- Hard backing for a mower's soft front bumper; it holds the bumper's shape and passes a collision to the body.
- Datum: ground under the rear axle, nose toward −y, in mm.
- Soft face: TPE, 2.9 mm thick and thinner in its recesses, must stay on for life. It wraps the nose from y −549 at the middle back to about y −345 at the sides, from z 45 up to z 130, or 138 at the corners, and dips to z 93 in the middle.
- Body: six downward-facing bosses at z 130 for 3.5 mm screws, at (±104,-505) (±146,-482) (±192,-448).
- Load: up to 140 N, pushed toward the tail at any point of the face.
- Sun, rain, stones, 0 to 40 °C.
- 20,000 a year.

The soft face must never peel, and a matched grade of TPE bonds to polypropylene when it is moulded over it. That settles the material: PP is also tough in a knock and cheap. The carrier is moulded first and then laid in the bumper's mould as an insert.

It is a shell 2.6 mm thick, and 5 mm at its two ends, that follows the nose at an even depth, so the rubber over it keeps its 2.9 mm everywhere outside the recesses.

The bosses stand well behind the face, so six lugs reach back to them, 3 mm thick and 20 mm wide. A bare lug would bend when the bumper is pushed at its lower edge, far below the screws. Each therefore stands on two upright gussets that deepen toward the wall. With their draft they are about 1.4 mm thick at the foot and 2.1 mm under the lug, enough to sink the 2.6 mm wall a little, but the rubber moulded over it fills that and the face stays smooth.

The shell alone would be too weak for 140 N between the lugs. The two innermost leave about 210 mm of wall, 48 mm high in the middle: even with its ends held fast, the push would make 140 × 210 / 8 = 3,675 N·mm on a section modulus of 54 mm³, or 68 MPa, where PP yields at about 30, and the wall's slight bow does not make up the difference. A second upright wall therefore stands about 8 mm behind the first, from outer lug to outer lug and over the full height down to z 45. It is 1.8 mm thick at its foot and thickens upward with its draft. Zigzag webs and a 2.6 mm roof tie it to the first wall; at the lugs the gussets take the webs' place. Even with free ends, 7,350 N·mm over the 10 mm or so between the walls' middles is then 735 N, or 15 MPa if only the lower half of the second wall takes it.

The two ends beyond the outer lugs stand free, and a push toward the tail at their tips acts about 45 mm to the side of the lug: 140 × 45 = 6,300 N·mm. On 2.6 mm of wall, 86 mm high and with a section modulus of 97 mm³, that would be 65 MPa. From the outer lugs to the tips the wall is therefore 5 mm thick, with the added thickness on its inside; that makes 358 mm³ and 18 MPa. So thick a wall, far from the gate, sinks and may hold small voids: the rubber fills the sinks, and the voids lie in the middle of the wall, where bending hardly strains it.

Lugs, gussets, second wall, webs and screw holes all draw downward, so a plain two-part mould does. The gate is at the middle of the lower edge.

The model, in FreeCAD:

```python
"""Bumper carrier."""

import math
import FreeCAD as App
import Part
from FreeCAD import Vector

SKIN = [
    [(0, -548, 45), (0, -547, 80), (0, -545, 102), (0, -541, 136), (0, -537, 209), (0, -500, 214), (0, -430, 222), (0, -380, 235), (0, -326, 284), (0, -297, 294), (0, -276, 301)],
    [(27, -547, 45), (27, -546, 80), (27, -544, 102), (26, -540, 136), (27, -535, 208), (31, -500, 213), (42, -430, 221), (28, -380, 235), (24, -325, 283), (10, -296, 294), (0, -273, 302)],
    [(57, -544, 45), (57, -543, 80), (56, -541, 102), (51, -531, 126), (45, -515, 163), (44, -496, 181), (52, -430, 213), (46, -379, 235), (41, -324, 281), (17, -293, 295), (0, -270, 303)],
    [(93, -537, 45), (93, -536, 80), (92, -534, 116), (91, -527, 138), (90, -508, 161), (88, -498, 179), (76, -428, 214), (60, -376, 236), (52, -321, 279), (22, -288, 296), (0, -267, 304)],
    [(158, -510, 45), (157, -509, 80), (156, -507, 116), (151, -496, 139), (143, -479, 161), (138, -469, 180), (108, -400, 229), (66, -350, 248), (56, -301, 288), (26, -277, 300), (0, -260, 306)],
    [(233, -453, 45), (232, -452, 80), (231, -450, 116), (221, -444, 141), (209, -437, 163), (200, -429, 182), (135, -360, 241), (70, -320, 258), (59, -278, 295), (29, -260, 305), (0, -248, 309)],
    [(257, -368, 45), (256, -368, 80), (254, -367, 118), (234, -362, 148), (218, -358, 184), (207, -355, 203), (145, -315, 250), (76, -285, 267), (63, -254, 299), (31, -238, 309), (0, -231, 312)],
    [(271, -285, 45), (270, -285, 84), (268, -285, 124), (238, -287, 156), (219, -286, 205), (206, -292, 222), (140, -265, 262), (83, -245, 274), (69, -224, 302), (34, -212, 312), (0, -208, 314)],
    [(280, -200, 45), (279, -200, 90), (276, -200, 134), (238, -226, 164), (202, -222, 232), (167, -216, 256), (130, -210, 269), (91, -198, 280), (76, -187, 305), (38, -179, 316), (0, -178, 316)],
    [(280, -125, 45), (275, -125, 150), (258, -129, 212), (172, -116, 268), (157, -116, 274), (143, -118, 278), (122, -124, 281), (101, -130, 284), (82, -130, 308), (41, -126, 320), (0, -126, 320)],
    [(278, -50, 45), (272, -52, 220), (234, -62, 283), (156, -52, 307), (141, -48, 283), (129, -48, 286), (117, -48, 288), (104, -48, 290), (84, -48, 311), (42, -56, 319), (0, -58, 319)],
    [(276, 22, 45), (270, 22, 226), (236, 20, 297), (152, 22, 320), (139, 22, 288), (127, 22, 290), (116, 22, 292), (105, 22, 294), (85, 22, 313), (42, 4, 318), (0, -4, 318)],
    [(272, 106, 45), (266, 104, 220), (231, 92, 287), (153, 96, 310), (139, 98, 292), (127, 98, 294), (116, 98, 295), (104, 98, 296), (83, 98, 314), (40, 58, 317), (0, 22, 318)],
    [(260, 156, 45), (254, 144, 205), (230, 130, 245), (150, 138, 272), (136, 139, 274), (126, 140, 276), (114, 141, 278), (102, 142, 281), (80, 141, 311), (34, 80, 316), (0, 32, 318)],
    [(150, 170, 45), (148, 164, 205), (145, 158, 246), (110, 156, 259), (102, 155, 264), (96, 154, 269), (90, 153, 274), (84, 152, 280), (58, 145, 311), (22, 86, 316), (0, 36, 318)],
    [(0, 171, 45), (0, 167, 205), (0, 162, 246), (0, 160, 259), (0, 159, 264), (0, 158, 269), (0, 157, 274), (0, 156, 280), (0, 148, 311), (0, 88, 316), (0, 38, 318)],
]
RIB_BLENDS = [None, 0.25, 0.3, 0.35, None, None, None, None, 0.3, None, 0.2, None, 0.15, 0.4, None, None]  # the share of each leg that a crease is rounded over; None flows through
LINE_BLENDS = [0, None, 0.14, 0.25, 0.3, 0.1, None, 0.16, 0.14, None, 0]
HEM_Z = 45
WALL = 3
DRAFT = 1.5
TALL_DRAFT = 0.7
CLEAR_SMALL = 3.9
BUMPER_TOP_Z = 130
BUMPER_TOP = [(-9, 20), (300, 20), (300, 138), (227, 138, 6), (215, BUMPER_TOP_Z, 20), (86, BUMPER_TOP_Z, 8), (57, 93, 8), (-9, 93)]  # (x, z)
BUMPER_END = [(-600, 20), (-338, 20), (-372, 119, 6), (-440, 148), (-600, 148)]
CARRIER_FACE, CARRIER_BACK = 1.4, 4  # depths of the carrier's face and back below the surface that SKIN describes; the rubber stands 1.5 proud of that surface
BUMPER_TABS = [(104, -505), (146, -482), (192, -448)]
CARRIER_END = CARRIER_FACE + 5  # depth of the back beyond the outer lugs, where the wall stands free
BRACE = [(-14, -534), (14, -534), (42, -532), (72, -527), (102, -518), (115, -513), (147, -497), (159, -490), (195, -464), (300, -440), (300, 300), (-14, 300)]  # the second wall in plan; past the outer lug it runs into the first, and the rest lies outside the carrier
BRACE_WEBS = [[(0, -546), (14, -534), (28, -545), (42, -532), (58, -542), (72, -527), (90, -535), (102, -518)], [(115, -513), (137, -516), (147, -497)], [(159, -490), (184, -488), (195, -464)]]  # zigzags between the walls, from lug to lug


def oblong(w, l, x=0, y=0):
    return [(x - w / 2, y - l / 2), (x + w / 2, y - l / 2), (x + w / 2, y + l / 2), (x - w / 2, y + l / 2)]


def lean(height, draft=DRAFT):
    return abs(height) * math.tan(math.radians(draft))


def outline_corners(points, radius=0, z=0, grow=0):
    """The corners of a polygon at height z, grown outward by grow: one point each, or three on the arc of a rounded one."""
    if sum(a[0] * b[1] - a[1] * b[0] for a, b in zip(points, points[1:] + points[:1])) < 0:
        points = points[::-1]
    spots, corners = [Vector(p[0], p[1], z) for p in points], []
    for k, spot in enumerate(spots):
        a, b = (spot - spots[k - 1]).normalize(), (spots[(k + 1) % len(spots)] - spot).normalize()
        turn = math.atan2(a.cross(b).z, a.dot(b))
        p = spot + Vector(a.y + b.y, -a.x - b.x, 0) * (grow / (1 + a.dot(b)))
        r = points[k][2] if len(points[k]) > 2 else radius
        r = r and max(r + grow * math.copysign(1, turn), 0.3)
        t = r * math.tan(abs(turn) / 2)
        corners.append([p - a * t, p + (b - a).normalize() * (r / math.cos(turn / 2) - r), p + b * t] if r else [p])
    return corners


def plan(points, radius=0, z=0, grow=0):
    """A polygon with rounded corners at height z, grown outward by grow."""
    corners = outline_corners(points, radius, z, grow)
    edges = []
    for last, corner in zip(corners[-1:] + corners, corners):
        edges.append(Part.makeLine(last[-1], corner[0]))
        if len(corner) > 1:
            edges.append(Part.Arc(*corner).toShape())
    return Part.Face(Part.Wire(edges))


def prism(points, radius, z0, z1, grow=0, on=App.Placement()):
    return plan(points, radius, z0, grow).extrude(Vector(0, 0, z1 - z0)).transformed(on.toMatrix())


def polygon(*points):
    return Part.Face(Part.makePolygon([*points, points[0]]))


def sewn(faces):
    """The solid that the faces enclose."""
    shell = Part.makeCompound(faces)
    shell.sewShape()
    return Part.makeSolid(shell.Shells[0])


def drafted(points, root, tip, grow=0, draft=DRAFT):
    """A block that has its size at root and narrows toward tip."""
    a = [c[0] for c in outline_corners(points, 0, root, grow)]
    b = [c[0] for c in outline_corners(points, 0, tip, grow - lean(tip - root, draft))]
    sides = [polygon(a[k - 1], a[k], b[k], b[k - 1]) for k in range(len(a))]
    return sewn([polygon(*a), polygon(*b)] + sides)


def ribs(lines, t, tip, root, draft=TALL_DRAFT):
    """Ribs from point to point, t thick at their tips."""
    out = []
    for a, b in lines:
        n = Vector(b[1] - a[1], a[0] - b[0], 0).normalize() * (t / 2)
        out.append(drafted([(p[0] + s * n.x, p[1] + s * n.y) for p, s in ((a, 1), (b, 1), (b, -1), (a, -1))], root, tip, lean(tip - root, draft), draft))
    return out


def whole(half):
    """A left half joined to its mirror image."""
    faces = [f for f in half.Faces if not (isinstance(f.Surface, Part.Plane) and all(abs(v.X) < 1e-4 for v in f.Vertexes) and abs(f.normalAt(0, 0).x) > 0.99)]
    side = Part.makeCompound(faces)
    return sewn(side.Faces + side.mirror(Vector(0, 0, 0), Vector(1, 0, 0)).Faces)


def spans(points, blends):
    """A polygon with rounded corners, as the poles of straights and parabolas; an end that flows through meets its mirror image."""
    out, last = [], None
    for k, (a, b, fa, fb) in enumerate(zip(points, points[1:], blends, blends[1:])):
        f = fa if fa is not None else 0.5 if fb is None else 1 - fb
        p, q = a + (b - a) * f, a + (b - a) * (f if fb is None else 1 - fb)
        if k:
            out.append([last, a, p])
        elif fa is None:
            out.append([Vector(0, (a.y + p.y) / 2, (a.z + p.z) / 2), (a + p) * 0.5, p])
        if None not in (fa, fb):
            out.append([p, q])
        last = q
    m = (last + points[-1]) * 0.5
    return out + ([[last, m, Vector(0, m.y, m.z)]] if blends[-1] is None else [])


def sunk_ribs(depth):
    """The ribs, each point moved in by depth from all the facets that meet there."""
    ribs = [[Vector(*p) for p in rib] for rib in SKIN]
    out = []
    for i, rib in enumerate(ribs):
        out.append([])
        for j, p in enumerate(rib):
            k = min(j, len(rib) - 2)
            rounds = [(ribs[n][k] - rib[k]) * (n - i) for n in (i - 1, i + 1) if 0 <= n < len(ribs)]
            ups = [(rib[n] - rib[k]) * (n - k) for n in (k - 1, k + 1) if n >= 0]
            normals = [a.cross(b).normalize() for a in rounds for b in ups]
            normals += [Vector(-n.x, n.y, n.z) for n in normals if p.x == 0]
            move = Vector(0, 0, 0)
            for _ in range(6):
                move = move + sum((n * (1 - n.dot(move)) for n in normals), Vector(0, 0, 0)) * (1 / len(normals))
            q = p - move * depth
            out[-1].append(Vector(q.x if p.x else 0, q.y, q.z if j else HEM_Z - abs(depth)))
    return out


def bezier_face(rows):
    surface = Part.BezierSurface()
    surface.increase(len(rows) - 1, len(rows[0]) - 1)
    for i, row in enumerate(rows, 1):
        for j, pole in enumerate(row, 1):
            surface.setPole(i, j, pole)
    return surface.toShape()


def bezier_edge(poles):
    curve = Part.BezierCurve()
    curve.setPoles(list(poles))
    return curve.toShape()


def skin(depth=0):
    """The left half of all that lies more than depth under the skin."""
    ribs = [spans(rib, LINE_BLENDS) for rib in sunk_ribs(depth)]
    bands = [list(zip(*[spans([rib[j][k] for rib in ribs], RIB_BLENDS) for k in range(len(span))])) for j, span in enumerate(ribs[0])]
    top = [bezier_face(patch) for band in bands for patch in band]
    hem = [bezier_edge(patch[0]) for patch in bands[0]]
    spine = [bezier_edge([row[0] for row in band[0]]) for band in bands]
    spine += [bezier_edge(patch[-1]) for patch in bands[-1]]
    spine += [bezier_edge([row[-1] for row in band[-1]]) for band in bands[::-1]]
    keel = Part.makeLine(bands[0][0][0][0], bands[0][-1][0][-1])
    return sewn([*top, Part.Face(Part.Wire([*hem, keel])), Part.Face(Part.Wire([*spine, keel]))])


SIDE = App.Placement(Vector(0, 0, 0), App.Rotation(Vector(1, 1, 1), 120))  # draws in (y, z), extrudes along x
FRONT = App.Placement(Vector(0, 0, 0), App.Rotation(Vector(1, 0, 0), 90))  # draws in (x, z), extrudes along -y


def bumper_region(grow=0):
    return prism(BUMPER_TOP, 0, 300, 620, grow, FRONT).common(prism(BUMPER_END, 0, -20, 320, grow, SIDE))


def tabs(places, top, toward, gusset):
    """Lugs from a bumper's wall to the body's bosses, each on two gussets, given as (way toward the wall, depth) from the screw."""
    back, drop = gusset[0][0] - 1, gusset[-1][1]
    outline = prism([(back + 1, top), *[(u, top - depth) for u, depth in gusset], (40, top - drop), (40, top)], 0, -12, 12, 0, FRONT)
    webs = [web.common(outline) for web in ribs([((back, y), (36, y)) for y in (-7, 7)], 1.2, top - drop - 1, top - 1, 0.55)]
    hole = Part.makeCylinder(CLEAR_SMALL / 2, 48, Vector(0, 0, top - 9))
    lug = prism(oblong(38 - back, 20, (38 + back) / 2), 2, top - WALL, top + 30).cut(hole).fuse(webs)
    out = []
    for x, y in places:
        turn = App.Rotation(Vector(0, 0, 1), math.degrees(math.atan2(toward[1], x * toward[0])))
        out.append(lug.transformed(App.Placement(Vector(x, y, 0), turn).toMatrix()))
    return out


def brace():
    """The second wall, and the roof and zigzag webs that tie it to the first; all draw downward."""
    foot, top, draft = HEM_Z - 1, BUMPER_TOP_Z + 10, 0.55
    wall = drafted(BRACE, top, foot, 0.6 + lean(top - foot, draft), draft).cut(drafted(BRACE, foot, top, -1.2, draft))
    roof = prism(oblong(320, 260, 150, -550), 0, 80, top + 10).cut([prism(BRACE, 0, 70, top + 20), bumper_region(CARRIER_FACE - CARRIER_BACK)])
    webs = ribs([line for web in BRACE_WEBS for line in zip(web, web[1:])], 1.2, foot, top, draft)
    return [*wall.Solids, *roof.Solids, *webs]


def carrier_form():
    form = skin(CARRIER_FACE).common(bumper_region())
    return form.cut(prism(oblong(400, 700, 150, -300), 0, 0, HEM_Z))


def carrier_room():
    room = skin(CARRIER_BACK)
    room = room.cut(drafted(oblong(120, 280, 254, -460), BUMPER_TOP_Z + 12, HEM_Z - 2).cut(skin(CARRIER_END)).Solids)  # the thicker end
    room = room.cut(tabs(BUMPER_TABS, BUMPER_TOP_Z, (0.004, -1), [(-6, 6), (30, 50)]))
    return room.cut(brace())


carrier = carrier_form().cut(carrier_room().Solids)

result = whole(carrier)
Part.show(result)
```
